A two-wheeled caddy carries a pool cleaning robot across terraces and lawns. This is the wheel body between axle and tyre. Distances run outward from the end face of the frame's axle boss.

- Turns on a 12 mm stainless axle. A retaining ring, 18.5 mm across, has its inner face at 29.0 mm.
- Carries a foam tyre, 190 mm outside, from 0.5 to 39.5 mm. Its free bore is 139 to 140 mm and wants 2 % of stretch. The last 3 mm at the outer side are recessed to 147.5 mm. The tyre goes on from the inner side and must not creep off outward.
- Takes a snap-in hub cap: inner edge at 28.6 mm, a bead 47.4 mm across at 31.8 mm, and a front 47.7 mm across.
- Load 75 N when the caddy is tipped; wet, sandy, in the sun.
- 80,000 a year.

The load is small: 75 N on a 12 x 28 mm bore is 0.2 MPa. PP can therefore run straight on the axle, without a bushing. It must be a UV-stabilised grade, as plain PP turns brittle in the sun. The bore narrows outward from 12.85 to about 12.3 mm, loose enough for sand.

An injection moulding wants even walls, so the body is hollow from the inner side, with a rim 2 to 3 mm thick. Six pockets, 16 mm deep, are sunk from the outer face. The 2.5 mm outer face ties hub to rim; between the pockets it forms spokes, which the pockets' closed walls stiffen.

The rim is 142 to 143 mm across, which stretches the tyre by 2 %. A flange 147 mm across at the outer edge fills the tyre's recess and stops it from creeping off.

A recess 48 mm across and 10 mm deep takes the hub cap and leaves the retaining ring within reach. Three small catches hold the cap's bead by 0.5 mm. A window under each catch lets the core form its underside, so no slide is needed.

The part in CadQuery (millimetres):

```python
"""Caddy wheel. z runs outward from the caddy's middle; the end face of the frame's axle boss is at z = 196.5."""

from math import radians, sin, tan
import cadquery as cq

WALL = 2.5
DRAFT = 0.6


def slope(angle):
    return tan(radians(angle))


def rect(u0, u1, v0, v1, r=0):
    return [(u0, v0, r), (u1, v0, r), (u1, v1, r), (u0, v1, r)]


def inset(corners, by):
    """Corners (u, v, radius) of a convex, anticlockwise outline moved inward by one distance."""
    n = len(corners)
    at = [cq.Vector(u, v, 0) for u, v, r in corners]
    out = []
    for k, (u, v, r) in enumerate(corners):
        a, b = (at[k] - at[k - 1]).normalized(), (at[(k + 1) % n] - at[k]).normalized()
        move = (b - a) * (by / a.cross(b).z)
        out.append((u + move.x, v + move.y, r and r - by))
    return out


def outline(corners, h=0):
    """A closed wire at height h through corners (u, v, radius)."""
    at, ends = [cq.Vector(u, v, h) for u, v, r in corners], []
    for k, (u, v, r) in enumerate(corners):
        a, b = (at[k - 1] - at[k]).normalized(), (at[(k + 1) % len(at)] - at[k]).normalized()
        half = a.getAngle(b) / 2
        if r:
            ends.append((at[k] + a * (r / tan(half)), at[k] + (a + b).normalized() * (r / sin(half) - r), at[k] + b * (r / tan(half))))
        else:
            ends.append((at[k],))
    edges = []
    for k, end in enumerate(ends):
        if len(end) > 1:
            edges.append(cq.Edge.makeThreePointArc(*end))
        edges.append(cq.Edge.makeLine(end[-1], ends[(k + 1) % len(ends)][0]))
    return cq.Wire.assembleEdges(edges)


def stack(corners, *levels):
    """A ruled loft of one outline through levels (height, inset)."""
    return cq.Solid.makeLoft([outline(inset(corners, by), h) for h, by in levels], True)


def turned(profile):
    """A profile (r, height) revolved about the z axis."""
    return cq.Workplane("XZ").polyline(profile).close().revolve(360, (0, 0, 0), (0, 1, 0), clean=False)


def around(shape, angles):
    """Copies of the shape turned about the z axis."""
    return cq.Workplane("XY").newObject([shape.moved(cq.Location((0, 0, 0), (0, 0, 1), a)) for a in angles])


AXLE_D = 12
AXLE_GROOVE = 225.5
TYRE_X, RIM_R = (197, 236), 71.5
CAP_BEAD, CAP_CATCH = (23.7, 228.3), 0.5  # radius and height of the hub cap's bead


def caddy_wheel_pockets(grow):
    pocket = [(30, -7.5, 3), (57.5, -23.5, 4), (65.5, 0, 55), (57.5, 23.5, 4), (30, 7.5, 3)]
    return around(stack(pocket, (TYRE_X[1] + 1, -grow), (TYRE_X[1] - 17 - grow, 2 - grow)), range(0, 360, 60))


def catch_windows():
    """Under each of the three catches for the hub cap."""
    h0, h1 = AXLE_GROOVE - 4, CAP_BEAD[1] + 0.1
    return around(stack(rect(21.2, 24.1, -3.3, 3.3), (h0, 0), (h1, (h1 - h0) * slope(DRAFT))), range(0, 360, 120))


inner, face = TYRE_X[0] + 1, TYRE_X[1] - 1
wheel = turned([(0, inner), (RIM_R - 0.4, inner), (RIM_R, face - 2), (RIM_R + 2, face - 2), (RIM_R + 2, face), (26, face), (24, face),
                (23.8, AXLE_GROOVE - 0.5), (0, AXLE_GROOVE - 0.5)])
room = turned([(9.2, inner), (RIM_R - 2.6, inner), (RIM_R - 3, face - WALL), (26.4, face - WALL), (26.2, AXLE_GROOVE - 3),
               (9.5, AXLE_GROOVE - 3)])
wheel = wheel.cut(room.cut(caddy_wheel_pockets(2.2), clean=False), clean=False).cut(caddy_wheel_pockets(0), clean=False)

# a groove along each spoke
groove = stack(rect(35, 62, -2.4, 2.4, 2.3), (face + 0.2, 0), (face - 0.8, slope(40)))
wheel = wheel.cut(around(groove, range(30, 360, 60)), clean=False)

boss = cq.Workplane("XY", origin=(0, 0, TYRE_X[0])).circle(18.4 / 2).extrude(inner + 0.1 - TYRE_X[0])
wheel = wheel.union(boss, clean=False)

r, z = CAP_BEAD[0] - CAP_CATCH, CAP_BEAD[1] + 0.1
catch = (
    cq.Workplane("XZ", origin=(0, 3, 0))
    .polyline([(r + 1.3, z), (r, z), (r + 0.02, z + 0.6), (r + 1.3, z + 4.6)])
    .close()
    .extrude(6)
)
wheel = wheel.union(around(catch.val(), range(0, 360, 120)), clean=False)

bore_r = (AXLE_D + 0.85) / 2
bore = turned([(0, TYRE_X[0]), (bore_r, TYRE_X[0]), (bore_r - (AXLE_GROOVE - TYRE_X[0]) * slope(DRAFT), AXLE_GROOVE), (0, AXLE_GROOVE)])
wheel = wheel.cut(bore, clean=False).cut(catch_windows(), clean=False)

result = wheel
```
